- The fixed core of a drone's outrunner motor: it holds stator and bearings, and stands on the motor mount.
- Datum: mounting face, z up along the shaft.
- Mount: flat seat 50 mm across, with a 10 mm hole in the middle for the clip and the shaft's end. M3 screws come from below at 12.5 mm radius (45°, 225°) and 9.5 mm (135°, 315°).
- Two bearings, 4 × 9 × 4 mm, with outer faces at z = 0 and z = 21. A clip below the lower one pulls it upward with the thrust.
- Stator: 13.05 mm bore, 10 mm high, underside at z = 9. Its windings hang 3 mm lower.
- The rotor's ring, 45 mm outside, turns from z = 5 upward.
- Three phase leads pass down side by side at 17.5 mm radius, about 0°, and cooling air must get in.
- 20 N thrust, 0.39 N m, up to 7,000 rpm.
- 1,200 a year.

Both bearing seats must share one axis, so this is a turned part in 7075, finished from both ends and then notched and tapped on the mill.

The seats are 8.99 mm for a light press, 4 mm deep, with a 7.8 mm bore between them. Thrust draws the lower bearing up against that shoulder, so the press fit doesn't carry it. The boss is 13 mm outside, which leaves 2 mm of wall round the bearings and 0.05 mm for bonding the stator. A step to 14.4 mm sets the stator's height.

The foot is 4 mm thick in the middle, 2 mm below the windings, and slopes to 1.5 mm at its 44 mm rim, which keeps it 3.5 mm under the turning ring. Four 24 mm round notches let in air and pass the leads. They leave four arms, 7.1 mm wide at the narrowest, on the diagonals where the M3 threads are.

CAD program (build123d, mm):

```python
"""Motor base."""

import math
from build123d import *

def sin(degrees):
    return math.sin(math.radians(degrees))


def cos(degrees):
    return math.cos(math.radians(degrees))


def polar(radius, bearing, centre=(0, 0)):
    return (centre[0] + radius * cos(bearing), centre[1] + radius * sin(bearing))


LEAD_IN = 0.3
FOOT_D, FOOT_FLAT, FOOT_T, FOOT_RIM, FOOT_NOTCH, SEAT_D, BOSS_D, BOSS_TOP, BOSS_BORE = 44, 30, 4, 1.5, 24, 14.4, 13, 21, 7.8
FOOT_HOLES = [polar(12.5, 45), polar(9.5, 135), polar(12.5, 225), polar(9.5, 315)]  # 19 and 25 mm motor pattern
STATOR_Z = 9
BEARING_D, BEARING_W, BEARING_PRESS = 9, 4, 0.01  # bearing 684


def turned(*profile):
    """A solid of revolution about Z from (radius, z) corners."""
    with BuildPart() as part:
        with BuildSketch(Plane.XZ):
            Polygon(*profile, align=None)
        revolve(axis=Axis.Z)
    return part.part


BASE_OUTSIDE = [(BOSS_D / 2 - LEAD_IN, BOSS_TOP), (BOSS_D / 2, BOSS_TOP - LEAD_IN), (BOSS_D / 2, STATOR_Z), (SEAT_D / 2, STATOR_Z), (SEAT_D / 2, FOOT_T),
                (FOOT_FLAT / 2, FOOT_T), (FOOT_D / 2, FOOT_RIM), (FOOT_D / 2, 0)]
HOUSING_R = (BEARING_D - BEARING_PRESS) / 2
BEARING_SEAT = [(HOUSING_R + LEAD_IN, 0), (HOUSING_R, LEAD_IN), (HOUSING_R, BEARING_W), (BOSS_BORE / 2, BEARING_W)]

with BuildPart() as part:
    add(turned(*BASE_OUTSIDE, *BEARING_SEAT, *((r, BOSS_TOP - z) for r, z in reversed(BEARING_SEAT))))
    with BuildSketch():
        with PolarLocations(FOOT_D / 2, 4):  # cooling air and the leads pass here
            Circle(FOOT_NOTCH / 2)
        with Locations(*FOOT_HOLES):
            Circle(1.5)
    extrude(amount=FOOT_T, mode=Mode.SUBTRACT)

result = part.part
```
